- Four-way terminal block on a hot aluminium deck: two ways carry 220 V AC, the next two 12 to 32 V DC.
- Datum: deck surface, block centre; the ways lie side by side along y.
- Fixing: two M3 x 10 screws with washers at y = ±21, into tapped holes.
- Each way holds a brass link, 18 x 6 x 1.2 mm, with a 2.5 mm hole in its middle and two M3 collars, 4.2 mm wide and 1.1 mm deep, 12 mm apart below it. Links must neither turn nor lift.
- Wires enter from both ends of the links, on M3 forks.
- At least 7 mm of creepage between mains and control.
- A clear shield snaps on from above, with four arms 4 mm wide at x = ±9, y = ±21.
- Room: x = -18 to 14, y = -26.8 (a thermostat's fixing ear) to 28, less the corner by x = -20, y = 17, where an M4 screw with an 8 mm head holds an earth lead.
- 5,000 a year.

Mains on a hot deck calls for flame-retardant, glass-filled PBT, moulded in one piece, 24 x 52 x 15.5 mm.

Ways 6.2 mm wide, at 8.5 mm pitch, leave ribs of 2.3 mm. The links sit 2.9 mm back from each end, so the surface path round a rib is 2.9 + 2.3 + 2.9 = 8.1 mm. A 5 mm barrier parts the mains and control forks at one end; at the other they need insulated collars.

Each link lies half sunk in its way, whose sides stop it turning. A 2.3 mm peg comes up through its hole and is hot-staked to a 4 mm head, so no extra fastener is needed. Holes of 4.8 mm take the collars.

The fixing screws sit in deep pockets on a 3 mm floor. The same pockets take the shield's arms, which hook under ledges 7.5 mm above the deck. The underside is cored to keep the walls even.

The model, in CadQuery:

```python
"""Terminal block."""

from math import radians, tan
import cadquery as cq

DRAFT = 0.6
WALL = 2
BLOCK_W = 24
BLOCK_L = 52
BLOCK_H = 15.5
BLOCK_FIX = 42
BLOCK_FLOOR = 3
WAYS, WAY_PITCH, WAY_W, WAY_Z = 4, 8.5, 6.2, 9
BARRIER_L, BARRIER_T = 5, 1.8  # parts the forks of mains and control behind the block
POCKET_W = 18.6
POCKET_L = 6.5
CATCH_Z = 7.5
LINK_L = 18
LINK_T = 1.2
LINK_PITCH = 12
PEG_D = 2.3
LINK_Z = WAY_Z - LINK_T / 2  # half sunk in its way


def drafted(w, l, z0, z1, r=0, taper=DRAFT):
    """A block of w x l at z0, which narrows toward z1."""
    less = 2 * abs(z1 - z0) * tan(radians(taper))
    start = cq.Sketch().rect(w, l)
    end = cq.Sketch().rect(w - less, l - less)
    if r:
        start = start.vertices().fillet(r)
        end = end.vertices().fillet(r - less / 2)
    return (
        cq.Workplane("XY")
        .placeSketch(
            start.moved(cq.Location(cq.Vector(0, 0, z0))),
            end.moved(cq.Location(cq.Vector(0, 0, z1))),
        )
        .loft(ruled=True)
    )


ways = cq.Workplane("XY").rarray(1, WAY_PITCH, 1, WAYS)
fixings = cq.Workplane("XY").rarray(1, BLOCK_FIX, 1, 2)


def block_hollows():
    """What is cored from below: a room under each way, and the catches for the shield"""
    rooms = ways.eachpoint(drafted(BLOCK_W - 2 * WALL, WAY_W, 0, LINK_Z - WALL, r=0.8))
    catches = (
        cq.Workplane("XY")
        .rarray(POCKET_W - 0.4, BLOCK_FIX, 2, 2)
        .eachpoint(drafted(2.4, 5, 0, CATCH_Z))
    )
    return rooms.add(catches)


staked = True

head_d, head_h = 4, 1

# pegs, hot-staked over the links
peg = (
    cq.Workplane("XY", origin=(0, 0, LINK_Z))
    .circle(PEG_D / 2)
    .extrude(LINK_T + (0 if staked else head_h * (head_d / PEG_D) ** 2))
)
if staked:
    peg = peg.union(
        cq.Workplane("XY", origin=(0, 0, LINK_Z + LINK_T)).circle(head_d / 2).extrude(head_h)
    )

link_seat = cq.Workplane("XY", origin=(0, 0, LINK_Z)).box(
    LINK_L + 0.6, WAY_W, WAY_Z - LINK_Z, centered=(True, True, False)
)

result = (
    drafted(BLOCK_W, BLOCK_L, 0, BLOCK_H, r=0.6)
    .union(
        drafted(2 * BARRIER_L, BARRIER_T, 0, BLOCK_H, r=0.6).translate((-BLOCK_W / 2, 0, 0))
    )
    .cut(ways.eachpoint(drafted(BLOCK_W + 2, WAY_W, WAY_Z, BLOCK_H, taper=-DRAFT)))
    .cut(ways.eachpoint(link_seat))
    .cut(
        fixings.eachpoint(
            drafted(POCKET_W, POCKET_L, BLOCK_FLOOR, BLOCK_H, r=0.5, taper=-DRAFT)
        )
    )
    .cut(fixings.circle(1.7).extrude(BLOCK_H))
    .cut(block_hollows())
    .cut(
        cq.Workplane("XY")
        .rarray(LINK_PITCH, WAY_PITCH, 2, WAYS)
        .circle(2.4)
        .extrude(BLOCK_H)
    )
    .union(ways.eachpoint(peg))
)
```
